- Chassis of a pool robot, in chlorinated water and sun; 30,000 a year.
- Datum, mm: x from centre plane, y rearward from front axle, z from floor.
- Each side, seats at x 171: 22 mm axle spigots at y 0 and 264, z 108, three screws on radius 20, the first at −67.7° (front) and 184.2° (rear), counted from rearward up; 22 mm bushes at (y,z) (−50.6,50), (76.8,102.4), (187.2,102.4), reaching inward to x 153.
- Brushes: 102 diameter, x ±11 to ±139, on the front bush line; support screws (±11.5,13).
- Motor block enters from below; gears reach x ±152. Screws (±136,78), (±140,262); 5 mm pegs (0,76), (120,76). It shrinks differently.
- Body: skirt at z 148, sloping from y −30 down to z 93 at y −52 and level ahead of that; screws (±80,62), (±100,235), heads at z 25 and 89. Its rear floats end at z 110.3, over x ±59 to ±113, y 295–340, and need a rib under them.
- Intake: x ±110, y 29–47.5.
- Pump tube: 73 diameter, with 13 mm screw columns beside it at x ±40.5, rising 22° rearward through y 246, z 114.
- Cable: 8 mm, x 120, clamped at y 256, its axis at z 47.6, under a clamp seated at z 51; leaves rearward at z 130.
- Loads: 38 N per wheel at x 194; 75 N per pinion.

Everything locates on this piece, so I want all seats in one moulding. ASA stands sun and chlorine, and 30,000 a year pays for a tool with a slide on each side for the axle and bush bores.

The shape is an open tub, nominally 3 mm thick, 314 mm wide, its floor at z 25. Behind the front legs its rim stops at 147.4, a 0.6 mm seam below the body's skirt. The side walls stand at x 157 and thin from 3.5 mm at the floor to 2.3 at the rim, for draft; round bosses carry the seats out to 171. That gives the axle spigots and bushes about 14 mm or more of bore to resist tipping by the overhung wheels and pinions.

A cross wall at y 3 shuts the brush bay off from the gears. It thins from 4.2 mm at the floor to 1.6 at the top, for draft.

The belly opening is 305 mm wide, so the block passes with its gears on. The peg at (0,76) gets a round 5.2 mm hole. The other gets a slot pointing at it, with 0.9 mm of play each way for the difference in shrinkage.

The part in FreeCAD (millimetres):

```python
"""Frame."""

import math
import FreeCAD as App
import Part
from FreeCAD import Vector

XY = App.Placement()
XZ = App.Placement(Vector(0, 0, 0), App.Rotation(Vector(1, 0, 0), 90))  # normal -y
YZ = App.Placement(Vector(0, 0, 0), App.Rotation(Vector(1, 1, 1), 120))  # normal +x

SIDES = (1, -1)
WALL = 3
CORNER, ROOT = WALL / 2, WALL / 4  # inside radii: between walls, and at the foot of ribs and bosses
DRAFT = math.tan(math.radians(1))
SLIGHT = math.tan(math.radians(0.6))  # ribs, bores and teeth
SEAM = 0.6
GATE_SINK = 0.7  # room for the vestige of a gate
WHEELBASE = 264
WHEEL_R = 108
MODULE = 2
RING_TEETH = 94
PINION_TEETH = 17
GEAR_TEETH = 32
RING_CENTRES = MODULE * (RING_TEETH - PINION_TEETH) / 2
GEAR_CENTRES = MODULE * GEAR_TEETH
BRUSH_R = 51
BRUSH_Z = BRUSH_R - 1  # the floor bends each blade as it passes
BRUSH_Y = -math.sqrt(RING_CENTRES**2 - (WHEEL_R - BRUSH_Z) ** 2)
MOTOR_Y, MOTOR_Z = WHEELBASE / 2, 70
_span = math.hypot(MOTOR_Y, WHEEL_R - MOTOR_Z)
IDLER_ANGLE = math.acos((_span**2 + RING_CENTRES**2 - GEAR_CENTRES**2) / (2 * _span * RING_CENTRES)) - math.atan2(WHEEL_R - MOTOR_Z, MOTOR_Y)
IDLER_Y, IDLER_Z = RING_CENTRES * math.cos(IDLER_ANGLE), WHEEL_R + RING_CENTRES * math.sin(IDLER_ANGLE)
AXLES = (0, WHEELBASE)
IDLERS = (IDLER_Y, WHEELBASE - IDLER_Y)
PUMP_TILT, PUMP_Y, PUMP_Z = 22, 246, 114
PUMP = App.Placement(Vector(0, PUMP_Y, PUMP_Z), App.Rotation(Vector(0, 0, 1), 180) * App.Rotation(Vector(1, 0, 0), 90 - PUMP_TILT))
DECK_LOW, DECK_HIGH = 195, 249
SKIRT_Z = 148
LEG_Z = 93
ARCH_R = 38.5
DRAIN = (60, 62)
INTAKE = [(-110, 29, 6), (110, 29, 6), (110, 47.5, 6), (-110, 47.5, 6)]
BODY_SCREWS = [(80, 62, 25), (100, 235, 89)]  # x, y, z of the head
FLOAT_POSTS = [(78, -6, DECK_LOW - WALL, 20), (86, 304.5, DECK_HIGH - WALL, 30)]  # x, y, z, length
FLOAT_LEDGE = 110
FRAME_X, FRAME_Z, FRAME_TOP, FRAME_REAR, FRAME_BEND = 157, 25, SKIRT_Z - SEAM, 345, 63
BAY_HALF, BAY_WALL_Y, BOSS_X = 145, 3, 171
MOTOR_OPENING = [(152.6, 87, 2), (152.6, 178, 2), (96, 180, 8), (84, 226, 10), (56, 298, 10)]
TRAY_SCREWS, TRAY_PEGS, SLOT_PLAY = [(136, 78), (140, 262)], [(0, 76), (120, 76)], 0.8  # the first peg sets the tray, the motor block's base; the second lies in a slot here that points at it, the screws in such slots of the tray
SUPPORT_SCREW, GUSSET_Y = (11.5, 13), 276
CABLE_D = 8
CABLE_X = 120
CLAMP_Y = 256
CLAMP_Z = 51
CLAMP_HALF = 10
SLEEVE_Z = 130
CLAMP_GAP, SLOT_LEAN = 0.85 * CABLE_D, 3.5
AXLE_D = 22
MOUNT_SCREW_R = 20
BUSH_D = 22
BRUSH_ANGLE = math.degrees(math.atan2(BRUSH_Z - WHEEL_R, BRUSH_Y))
GUARD_ANGLES = ((BRUSH_ANGLE + math.degrees(IDLER_ANGLE)) / 2, 180 - math.degrees(IDLER_ANGLE))  # front and rear: where the first of the three screws round each axle lies, in degrees from rearward up


def both(half):
    """A closed outline from its right half."""
    return [*half, *[(-p[0], *p[1:]) for p in half[::-1] if p[0]]]


def outline(corners, grow=0.0, w=0.0, on=XY):
    """A closed wire through corners (u, v) or (u, v, radius), moved outward by grow, at height w over the plane."""
    points = [Vector(c[0], c[1], 0) for c in corners]
    hand = math.copysign(1, sum(a.cross(b).z for a, b in zip(points, points[1:] + points[:1])))
    bends = []
    for k, corner in enumerate(corners):
        a = (points[k] - points[k - 1]).normalize()
        b = (points[(k + 1) % len(points)] - points[k]).normalize()
        p = points[k] + Vector(a.y + b.y, -a.x - b.x, 0) * (hand * grow / (1 + a.dot(b)))
        turn = math.atan2(a.cross(b).z, a.dot(b)) * hand
        r = max(corner[2] + math.copysign(1, turn) * grow, 0.3) if len(corner) > 2 and corner[2] else 0
        run = r * math.tan(abs(turn) / 2)
        bend = (p - a * run, p + (b - a).normalize() * (r / math.cos(turn / 2) - r), p + b * run) if r else (p,)
        bends.append([on.multVec(q + Vector(0, 0, w)) for q in bend])
    edges = []
    for bend, following in zip(bends, bends[1:] + bends[:1]):
        if len(bend) > 1:
            edges.append(Part.Arc(*bend).toShape())
        edges.append(Part.LineSegment(bend[-1], following[0]).toShape())
    return Part.Wire(edges)


def oblong(u0, u1, v0, v1, r=0):
    return [(u0, v0, r), (u1, v0, r), (u1, v1, r), (u0, v1, r)]


def tapered(corners, w0, w1, grow0=0.0, grow1=0.0, on=XY):
    """A drafted prism from w0 to w1 along the plane's normal; its outline grows by grow0 and grow1 at the two ends."""
    if grow0 == grow1:
        return Part.Face(outline(corners, grow0, w0, on)).extrude(on.Rotation.multVec(Vector(0, 0, w1 - w0)))
    return Part.makeLoft([outline(corners, g, w, on) for w, g in ((w0, grow0), (w1, grow1))], True, True)


def post(u, v, w0, w1, d, draft=0.0, on=XY):
    """A round boss or hole of diameter d at w0, which widens by draft a side toward w1."""
    length = abs(w1 - w0)
    shape = Part.makeCone(d / 2, d / 2 + draft * length, length) if draft else Part.makeCylinder(d / 2, length)
    turn = on.Rotation if w1 > w0 else on.Rotation * App.Rotation(Vector(1, 0, 0), 180)
    shape.Placement = App.Placement(on.multVec(Vector(u, v, w0)), turn)
    return shape


def pilot(u, v, mouth, end, d, on=XY):
    """A cored hole that is d across at its middle and narrows from its mouth."""
    return post(u, v, mouth, end, d + abs(end - mouth) * SLIGHT, -SLIGHT, on)


def wedge(half, z0, z1, lean, y0=-140, y1=400):
    """All between two side faces that stand half from the centre plane at z0 and lean out going up."""
    return tapered(both([(half, z0), (half + lean * (z1 - z0), z1)]), -y1, -y0, on=XZ)


def mirrored(spots):
    return [(s * x, *rest) for s in SIDES for x, *rest in spots]


def pair_of(shape):
    return [shape, Part.Compound([shape]).mirror(Vector(0, 0, 0), Vector(1, 0, 0))]


def sharp(part, where=lambda p: True, bend=40):
    """The edges along which a part's faces meet in an inside corner of more than bend degrees; where picks them by their middles."""
    found, solids = [], part.Solids
    for edge in part.Edges:
        faces = part.ancestorsOfType(edge, Part.Face)
        if len(faces) != 2:
            continue
        middle = edge.valueAt(edge.getParameterByLength(edge.Length / 2))
        if not where(middle):
            continue
        a, b = (face.normalAt(*face.Surface.parameter(middle)) for face in faces)
        if math.degrees(a.getAngle(b)) > bend:
            probe = middle + (a - b) * 0.02  # over one face and behind the other: solid only at an inside corner
            if any(solid.isInside(probe, 1e-6, False) for solid in solids):
                found.append(edge)
    return found


def tub(wall=0):
    def side(x, tuck):
        front, rear, low = -83 + tuck + wall, FRAME_REAR - tuck - wall, FRAME_Z + wall
        r, top = FRAME_BEND - wall, 160 + wall
        bend = [Vector(x, rear - r + r * math.sin(a), low + r - r * math.cos(a)) for a in map(math.radians, (0, 44.5, 89))]
        leg = [Vector(x, front, LEG_Z + 2), Vector(x, front + 2.6, 58), Vector(x, front + 8, low)]
        rim = [Vector(x, rear + 1.3, top), Vector(x, front - 2, top)]
        return Part.Wire([
            Part.Arc(*leg).toShape(),
            Part.LineSegment(leg[2], bend[0]).toShape(),
            Part.Arc(*bend).toShape(),
            Part.LineSegment(bend[2], rim[0]).toShape(),
            Part.LineSegment(rim[0], rim[1]).toShape(),
            Part.LineSegment(rim[1], leg[0]).toShape(),
        ])
    corner = BAY_HALF + 1 - wall / 3
    shape = Part.makeLoft([side(-FRAME_X, 9), side(-corner, 0), side(corner, 0), side(FRAME_X, 9)], True, True)
    return shape.common(wedge(FRAME_X - 1.2 * wall, FRAME_Z - 5, 170, SLIGHT * wall / WALL)) if wall else shape


def tray_slot(x, y, d, z0, z1):
    """A slot that points at the tray's middle peg, so that frame and tray may shrink differently."""
    angle = math.degrees(math.atan2(y - TRAY_PEGS[0][1], x - TRAY_PEGS[0][0]))
    on = App.Placement(Vector(x, y, 0), App.Rotation(Vector(0, 0, 1), angle))
    return tapered(oblong(-d / 2 - SLOT_PLAY, d / 2 + SLOT_PLAY, -d / 2, d / 2, d / 2 - 0.1), z0, z1, on=on)


def cable_slot(top):
    """The outline of the cable sleeve's seat in the rear wall, about the cable."""
    return both([(7, -13, 5.9), (7 + (top + 13) * math.tan(math.radians(SLOT_LEAN)), top)])


def outlet_notch():
    return tapered(both([(48.3, 20), (48, -8, 3), (ARCH_R + 1, -9), (ARCH_R - 1, -ARCH_R, ARCH_R - 10)]), 80, 150, on=PUMP)


def mount_screws(axle):
    """Each screw's y and z round one axle."""
    start = GUARD_ANGLES[AXLES.index(axle)]
    return [(axle + MOUNT_SCREW_R * math.cos(a), WHEEL_R + MOUNT_SCREW_R * math.sin(a)) for a in (math.radians(start + 120 * k) for k in range(3))]


SHAFTS = [(BRUSH_Y, BRUSH_Z), *[(y, IDLER_Z) for y in IDLERS]]


def shaft_bores():
    return [post(y, z, BOSS_X + WALL, FRAME_X - 5, BUSH_D - 0.1, -SLIGHT, YZ) for y, z in SHAFTS]


def make_frame():
    floor, screws = FRAME_Z + WALL, [p for axle in AXLES for p in mount_screws(axle)]
    (x, y, z), ledge = BODY_SCREWS[1], FLOAT_POSTS[1][0]
    bosses, clamp = mirrored([SUPPORT_SCREW, *TRAY_SCREWS]), [CABLE_X + s * CLAMP_HALF for s in SIDES]
    gusset = Part.makeLoft([outline(oblong(u, FRAME_X - 1.5, GUSSET_Y - half, GUSSET_Y + half), 0, w) for w, u, half in ((floor - 1, 136, 1.9), (135, 148, 0.8))], True, True)

    frame = tub().cut(tub(WALL))
    frame = frame.fuse(tapered([(BAY_WALL_Y, FRAME_Z), (BAY_WALL_Y + 4.2, FRAME_Z), (BAY_WALL_Y + 2.9, 150), (BAY_WALL_Y + 1.3, 150)], -FRAME_X + 1, FRAME_X - 1, on=YZ)).removeSplitter()
    frame = frame.makeFillet(CORNER, sharp(frame))
    frame = frame.cut(tapered([(-100, LEG_Z - SEAM), (-52, LEG_Z - SEAM), (-30, FRAME_TOP), (400, FRAME_TOP), (400, 200), (-100, 200)], -170, 170, on=YZ))
    frame = frame.cut(tapered(both([(BAY_HALF, -100), (BAY_HALF, -66), (153, -63), (153, BAY_WALL_Y, CORNER + 0.5)]), 10, 120, -0.15, 0.95))
    frame = frame.fuse(tapered(INTAKE, FRAME_Z - 9, FRAME_Z + 1, 2.2, 2.6)).removeSplitter()
    frame = frame.fuse([post(u, v, floor + 12, floor - 1, 8.5, DRAFT) for u, v in bosses])
    frame = frame.fuse([post(s * x, y, z + WALL, floor - 1, 15, DRAFT) for s in SIDES])
    frame = frame.fuse([post(u, CLAMP_Y, CLAMP_Z, floor - 1, 8.5, DRAFT) for u in clamp]).removeSplitter()
    ledge_rib = tapered(oblong(ledge - 0.8, ledge + 0.8, 320, 350), floor, FLOAT_LEDGE, 0.85, 0).common(tub(1))
    frame = frame.fuse([*pair_of(gusset), *pair_of(ledge_rib)]).removeSplitter()
    for shape in (*[post(a, WHEEL_R, BOSS_X, FRAME_X - 1, AXLE_D + 5.5, DRAFT, YZ) for a in AXLES],
                  *[post(u, v, BOSS_X, FRAME_X - 1, 8.2, DRAFT, YZ) for u, v in screws],
                  *[post(u, v, BOSS_X, FRAME_X - 2, BUSH_D + 5.5, DRAFT, YZ) for u, v in SHAFTS]):
        frame = frame.fuse(pair_of(shape))
    frame = frame.removeSplitter()
    frame = frame.cut([seat for a in AXLES for seat in pair_of(post(a, WHEEL_R, BOSS_X + WALL, FRAME_X, AXLE_D + 0.15, -SLIGHT, YZ))])
    frame = frame.makeFillet(ROOT, sharp(frame, lambda p: p.y > BAY_WALL_Y + WALL or abs(p.x) > FRAME_X - 1))
    frame = frame.fuse(tapered(oblong(CABLE_X - 7, CABLE_X + 7, CLAMP_Y - 1.2, CLAMP_Y + 1.2), floor - 1, CLAMP_Z - CLAMP_GAP, 0.2, 0))
    frame = frame.fuse(tapered(oblong(CABLE_X - 0.9, CABLE_X + 0.9, CLAMP_Y - 5.2, CLAMP_Y + 5.2), floor - 1, CLAMP_Z - (CLAMP_GAP + CABLE_D) / 2, 0.2, 0))  # anvil under the clamp's teeth; the cable's stop bears on its end
    frame = frame.removeSplitter()
    for shape in (*[pilot(u, v, BOSS_X + 1, FRAME_X, 3.1, YZ) for u, v in screws], *shaft_bores()):
        frame = frame.cut(pair_of(shape))
    frame = frame.cut([tapered(INTAKE, FRAME_Z - 10, floor + 1, -0.15, 0.15), tapered(both(MOTOR_OPENING), 10, 60), outlet_notch()])
    frame = frame.cut([pilot(u, v, FRAME_Z - 1, floor + 13, 3.1) for u, v in bosses])
    frame = frame.cut([*[post(u, v, FRAME_Z - 1, floor + 1, 5.2) for u, v in (TRAY_PEGS[0], *mirrored([DRAIN]))], tray_slot(*TRAY_PEGS[1], 5.2, FRAME_Z - 1, floor + 1)])
    frame = frame.cut(post(0, BODY_SCREWS[0][1], floor - GATE_SINK - 0.3, floor + 1, 10, 0.5))  # room for the vestige of the body's sprue
    frame = frame.cut([post(s * x, y, z, FRAME_Z - 1, 10, DRAFT) for s in SIDES])
    frame = frame.cut([post(u, v, w - 1, w + 4, 4.3) for u, v, w in mirrored(BODY_SCREWS)])
    frame = frame.cut([post(u, CLAMP_Y, CLAMP_Z, floor, 3.25, -SLIGHT) for u in clamp])
    return frame.cut(tapered(cable_slot(20), -350, -335, on=XZ).translated(Vector(CABLE_X, 0, SLEEVE_Z)))


result = make_frame()
Part.show(result)
```
